- Job: turn the wheel axle of a toy robot's foot, as the last gear of its drive.
- Axle: 2 mm steel with a knurled seat, 2.4 mm across, that ends at a 3.4 mm collar. The collar's face is the datum. The seat is full size for 4.5 mm from there, then tapers to 2 mm.
- The gear comes on over the axle's 2 mm end, which is knurled for a road wheel, and must not turn on its seat.
- Driving pinion: 10 teeth, module 0.5, 20°, shifted outward by 0.4 module, at 9.25 mm centres, from 1.4 to 5.4 mm.
- Required reduction: 2.7 to 1.
- A housing face lies at 5.05 mm.
- Torque: 0.03 N m running at 183 rpm, 0.13 N m stalled.
- Yearly need: 100,000, for greased indoor drives.

A reduction of 2.7 from ten teeth gives 27, which also fits the 9.25 mm centres. The teeth are shifted inward by 0.4 module to match the pinion.

At stall they carry 130 / 6.75 = 19 N. I make them 3.6 mm wide, so 3.5 mm of that meshes with the pinion. Acetal suits greased small teeth, and injection moulding forms teeth, hub and bore together.

The bore is 2.38 mm for the 2.4 mm knurl. It slides freely over the axle's 2 mm end and grips only on its own seat. A 4.9 mm hub continues the bore toward the collar, which makes the gear 4.9 mm long and leaves 0.15 mm to the housing. The hub's wall is about 1.25 mm, to bear the press fit. The collar sets the gear's place, so no gauge is needed. The knurl's hold at 0.13 N m remains to be tested.

CAD program (CadQuery, mm):

```python
"""Axle gear. Z = 0 is its toothed end; the hub's end, at Z = 4.9, bears on the axle's collar, the brief's datum."""

import math
import cadquery as cq

DRAFT = 1.0


def tan(degrees):
    return math.tan(math.radians(degrees))


def polar(radius, degrees):
    return (radius * math.cos(math.radians(degrees)), radius * math.sin(math.radians(degrees)))


MODULE, PRESSURE, SHIFT, BACKLASH = 0.5, 20, 0.4, 0.06
WHEEL_TIP = 1.1  # in modules: long teeth stay in mesh when the gears have taken up their play
FOOT_WHEEL = 27
SHAFT_D = 2
PRESSED_D = 1.98
GEAR_SEAT_D, AXLE_COLLAR = 2.4, (3.4, 0.6)  # the axle's gear passes clear over a wheel's knurl, and stops on the collar
AXLE_FACE = 3.6
GEAR_HUB = 5.5


def teeth(count, height):
    """An involute spur wheel with a tooth on +X, its teeth shifted inward."""
    pitch = MODULE * count / 2
    base = pitch * math.cos(math.radians(PRESSURE))
    root = pitch - MODULE * (SHIFT + 1.25)
    tip = pitch + MODULE * (WHEEL_TIP - SHIFT)
    thick = MODULE * (math.pi / 2 - 2 * SHIFT * tan(PRESSURE)) - BACKLASH

    def half(radius):
        roll, at_pitch = (math.acos(min(base / r, 1)) for r in (radius, pitch))
        return math.degrees(thick / 2 / pitch + math.tan(at_pitch) - at_pitch - math.tan(roll) + roll)

    step, middle = 360 / count, (base + tip) / 2
    outline = cq.Workplane("XY").moveTo(*polar(base, -half(base)))
    for a in (k * step for k in range(count)):
        outline = (
            outline
            .threePointArc(polar(middle, a - half(middle)), polar(tip, a - half(tip)))
            .lineTo(*polar(tip, a + half(tip)))
            .threePointArc(polar(middle, a + half(middle)), polar(base, a + half(base)))
            .lineTo(*polar(root, a + half(base)))
            .lineTo(*polar(root, a + step - half(base)))
        )
        if a < (count - 1.5) * step:
            outline = outline.lineTo(*polar(base, a + step - half(base)))
    return outline.close().extrude(height)


def make_output_gear(wheel, face, hub, seat=SHAFT_D):
    boss = cq.Workplane("XY", origin=(0, 0, face)).circle((seat + 2.5) / 2).extrude(hub - face, taper=DRAFT)
    bore = cq.Workplane("XY").circle((seat + PRESSED_D - SHAFT_D) / 2).extrude(hub)
    return teeth(wheel, face).union(boss).cut(bore)


result = make_output_gear(FOOT_WHEEL, AXLE_FACE, GEAR_HUB - AXLE_COLLAR[1], GEAR_SEAT_D)
```
